Inside a drone's battery box, one pack lies above another. We need the shelf under the upper pack, 60 a year.

- The box's side walls are 205 mm apart inside.
- The upper pack is 190 mm wide, 235 mm long and weighs 5.8 kg. It slides in from the rear over the shelf's top face, which is our datum height. It needs support along a run of 270 mm up to the door.
- The lower pack is also 190 mm wide, and its top lies 9.5 mm below the datum. It slides in the same way, and nothing may catch it.
- A guide strip 7 mm high will be glued under the middle of the shelf, above the lower pack.

A hard landing at 10 g presses the upper pack down with 570 N. Crews change packs many times a day, often with wet gloves.

A sheet with its two edges turned down makes a shelf and its own brackets. It is laser-cut from 1.5 mm 5052-H32, bent twice and powder-coated, 205 mm wide and 270 mm long.

The flanges point down so that the upper pack meets no bend or rivet at its lower corners. They are 18 mm deep and reach past the lower pack's top, but their inner faces stand 6 mm from its sides, which leaves room for the rivets' tails. Three holes of 3.3 mm in each flange fix it to the walls, about 95 N a rivet.

Spread evenly over the pack's width, 570 N bends the sheet with 15.7 N m. Over a 235 mm length that is about 178 MPa, close to the yield of some 190 MPa. That sum treats the edges as hinges and the pack as soft. A stiff case bears nearer the walls, so the real stress is lower; the drop test will show it.

Sag matters too, for the guide strip hangs only 1 mm above the lower pack. A stiff case with corners rounded by 6 mm bears 13.5 mm from each wall. The sheet's middle then sags about 0.4 mm at rest, which leaves the lower pack free to slide, but at 10 g it would sag 4.3 mm. So in a hard landing the strip presses on the lower pack, with some 90 N. The drop test needs both packs in the box, and a look at the lower one's top afterwards. Under a soft case the sheet would sag 1.5 mm at rest and pinch the lower pack, so slide that one in and out beneath a loaded shelf before the batch is made.

The part in FreeCAD (millimetres):

```python
"""Box shelf. Carries the upper pack; z = 0 is its upper face."""

import FreeCAD as App
import Part
from FreeCAD import Vector

RIVET_HOLE = 3.3
BOX_W = 208
SHEET_T, SHEET_R, BOX_FLANGE, RIVET_EDGE = 1.5, 1.5, 18, 7
INNER_W = BOX_W - 2 * SHEET_T
RUN_FROM, RUN_TO = -117, 153  # the shelf's ends, from the box's middle; the rear one reaches the door
RUN_X, RUN_L = (RUN_FROM + RUN_TO) / 2, RUN_TO - RUN_FROM
SHELF_RIVETS = (-94, -16, 62)


def rounded_block(width, top, r):
    """Block along the shelf, from the flanges' lower edge up to top, its two long upper edges rounded."""
    block = Part.makeBox(RUN_L, width, BOX_FLANGE + top, Vector(-RUN_L / 2, -width / 2, -BOX_FLANGE))
    edges = [
        e for e in block.Edges
        if abs(e.CenterOfMass.x) < 1e-6 and abs(e.CenterOfMass.z - top) < 1e-6
    ]
    return block.makeFillet(r, edges)


half = INNER_W / 2
outside = rounded_block(INNER_W, 0, SHEET_R + SHEET_T)
inside = rounded_block(INNER_W - 2 * SHEET_T, -SHEET_T, SHEET_R)
shelf = outside.cut(inside)

# each rivet hole runs across the piece, along Y, through both flanges
holes = [
    Part.makeCylinder(
        RIVET_HOLE / 2,
        INNER_W + 2,
        Vector(x - RUN_X, -half - 1, RIVET_EDGE - BOX_FLANGE),
        Vector(0, 1, 0),
    )
    for x in SHELF_RIVETS
]
shelf = shelf.cut(holes)

result = shelf.removeSplitter()
Part.show(result)
```
